- Handhold beside a truck's boarding ladder, one on each side. It swings with the ladder through 145°.
- Datum: the ladder's pivot; v along the ladder, u across its side, toward the climber negative.
- Two 30 mm struts from the ladder's side end at u = -467.5, at v = 480 and 1050. The handhold is fixed to these ends.
- It should offer a grip from about v = 150 to 1400, with no free ends to catch clothing.
- Load: a pull of 500 N at any point.
- Gloved hands, mud and rain.
- 80 a year.

A closed loop has no free ends and gives the climber two bars to hold. It is bent from 25 mm round S235 bar, a thickness that a gloved hand closes round. Solid bar also has no inside to rust.

The near bar runs at u = -480, so its surface just meets the struts. The far bar is 240 further out, which leaves 215 clear for a hand. The loop reaches from v = 110 to 1470 and stands 420 past the upper strut. If the near bar alone took 500 N there, 210 N m on 1534 mm³ would give 137 MPa, below the 225 MPa yield of S235 over 16 mm thick.

All four bends have a 75 radius, three times the bar, and lie in one plane, so the same rail fits either side. The ends meet at v = 780, in a straight run between the struts, and are butt-welded there.

The model, in CadQuery:

```python
"""Ladder rail."""

import cadquery as cq

LOOP_D = 25
LOOP_R = 75
LOOP_US = (-480, -720)
LOOP_VS = (110, 1470)

right, left = LOOP_US
bottom, top = LOOP_VS

path = (
    cq.Workplane("XY")
    .moveTo(right, 781)
    .lineTo(right, top - LOOP_R)
    .tangentArcPoint((right - LOOP_R, top), relative=False)
    .lineTo(left + LOOP_R, top)
    .tangentArcPoint((left, top - LOOP_R), relative=False)
    .lineTo(left, bottom + LOOP_R)
    .tangentArcPoint((left + LOOP_R, bottom), relative=False)
    .lineTo(right - LOOP_R, bottom)
    .tangentArcPoint((right, bottom + LOOP_R), relative=False)
    .lineTo(right, 780)
    .wire()
)

result = cq.Workplane("ZX", origin=(right, 781, 0)).circle(LOOP_D / 2).sweep(path)
```
